A robot's floating bumper stands 8 mm ahead of the fixed cover above it. This part closes the gap between them against fingers and dirt. Datum: floor, midway between the drive wheels; y rearward, z up.

- Fixed to the top edge of the bumper, a 3 mm PC-ABS wall whose land lies at z 184.5 and ends in the corners at y −204.7.
- Bumper outline: 440 mm wide, front at y −260, bowed to R2000, corners R70.
- Cover: same width, bow and corners, front at y −252, wall 3 mm, lower edge at z 188.
- Travels 8 mm rearward with the bumper, which can also lift 1 mm on its sleeves, and must pass under the cover without touching.
- No visible gap from above with the bumper out.
- Indoor use, wiped with cleaning agents; 2,000 a year.

Only 3.5 mm lies between the bumper's land and the cover's edge. A flat strip 2 mm thick fits there and leaves 1.5 mm free for sliding. The bumper's lift takes 1 mm of that, or about 1.3 mm at the front edge when a high knock tips it, so as drawn the strip then clears the cover by only 0.2 mm. The sheet and the two mouldings together can vary by more than that, so a tipped bumper may rub on the cover, and the need is not met. The strip must be 1.5 mm thick instead, which leaves 0.7 mm.

Its outer edge follows the bumper's outline. The inner edge follows the cover's, set 3 mm further in, so with the bumper out the strip still reaches under the full thickness of the cover's wall. That makes it 11 mm wide at the front. It narrows round the corners, where less of the travel shows, and stops at y −205 with the land.

The part has no third dimension to shape, so I die-cut it from ABS sheet; a steel-rule die is cheap beside a mould. ABS also bonds to the PC-ABS bumper with solvent, which needs no screws or clips in a strip this narrow.

The model, in build123d:

```python
"""Bumper lip. Solvent-welded on the bumper's edge. It covers the travel gap, and slides in under the base cover.

x and y are the robot's; z 0 is the lip's underside, which lies 184.5 above the floor."""

from functools import cache
from build123d import *

WALL = 3
BOW = 2000  # radius of the front and rear faces
BUMPER_TRAVEL = 8  # the bumper stands this far ahead of the fixed shells
LIP_T, LIP_END = 2, -205  # the lip along the bumper's top edge
BASE_PLAN = (220, -260, 260, 70, 70)
COVER_PLAN = (BASE_PLAN[0], BASE_PLAN[1] + BUMPER_TRAVEL, *BASE_PLAN[2:])
FROM_EDGE = (Align.CENTER, Align.MIN)
CUT = Mode.SUBTRACT


@cache
def plan(sizes, inset=0, z=0):
    """An outline with straight sides, bowed ends and round corners."""
    half, front, rear, r_front, r_rear = sizes
    with BuildSketch(Plane.XY.offset(z)) as s:
        Rectangle(2 * (half - inset), 1000)
        for y in (front + BOW, rear - BOW):
            with Locations((0, y)):
                Circle(BOW - inset, mode=Mode.INTERSECT)
        corners = s.vertices().sort_by(Axis.Y)
        fillet(corners[:2], r_front - inset)
        fillet(s.vertices().sort_by(Axis.Y)[-2:], r_rear - inset)
    return s.sketch.face()


with BuildPart() as p:
    with BuildSketch():
        add(plan(BASE_PLAN))
        add(plan(COVER_PLAN, WALL), mode=CUT)
        with Locations((0, LIP_END)):
            Rectangle(500, 500, align=FROM_EDGE, mode=CUT)
    extrude(amount=LIP_T)

result = p.part
```
